An air link between a test chamber and its valve block, at 50 kPa.

- It joins two brass compression elbows that face each other. Their stems' axes are 170 mm apart.
- Each elbow takes a 6 mm tube. The tube's stop lies 7 mm from the stem's axis and the nut's outer face 19 mm from it.
- The elbows have taper threads, so each comes tight at a slightly different height and angle.
- The link must go in and out while both elbows stay in place. Beside it, 29 mm is free.
- It must not add a leak or much volume.
- Dry factory air, room temperature, 40 pieces a year.

Between the two stops there are 170 − 14 = 156 mm. I cut the tube to 155 mm, so that it ends 0.5 mm short of each stop and neither end is forced.

The hard part is getting it in. With one end home on its stop, 143 mm of tube still has to pass a gap of 132 mm between the nuts. A metal tube would have to be bent for that. Semi-rigid nylon bows about 26 mm aside, within the free 29 mm, and springs straight again. The same give takes up the difference between the elbows.

Soft hose would bow too, but the nuts need a firm tube to grip. A 1 mm wall leaves a 4 mm bore, so the line holds only 2 ml.

It is standard air tube, sawn square.

The model, in CadQuery:

```python
"""Test line. Semi-rigid nylon: it takes up the height at which the taper elbows come tight, and is bowed 26 aside to go in or out."""

import cadquery as cq

TUBE_D = 6
MANIFOLD_Y = 159
GALLERY_Y = 11
ELBOW_STOP = 7
LINE_WALL, LINE_PLAY = 1, 0.5  # it ends this short of each elbow's stop
LINE_L = MANIFOLD_Y + GALLERY_Y - 2 * (ELBOW_STOP + LINE_PLAY)

line = (
    cq.Workplane("XY")
    .circle(TUBE_D / 2)
    .circle(TUBE_D / 2 - LINE_WALL)
    .extrude(LINE_L)
)

result = line
```
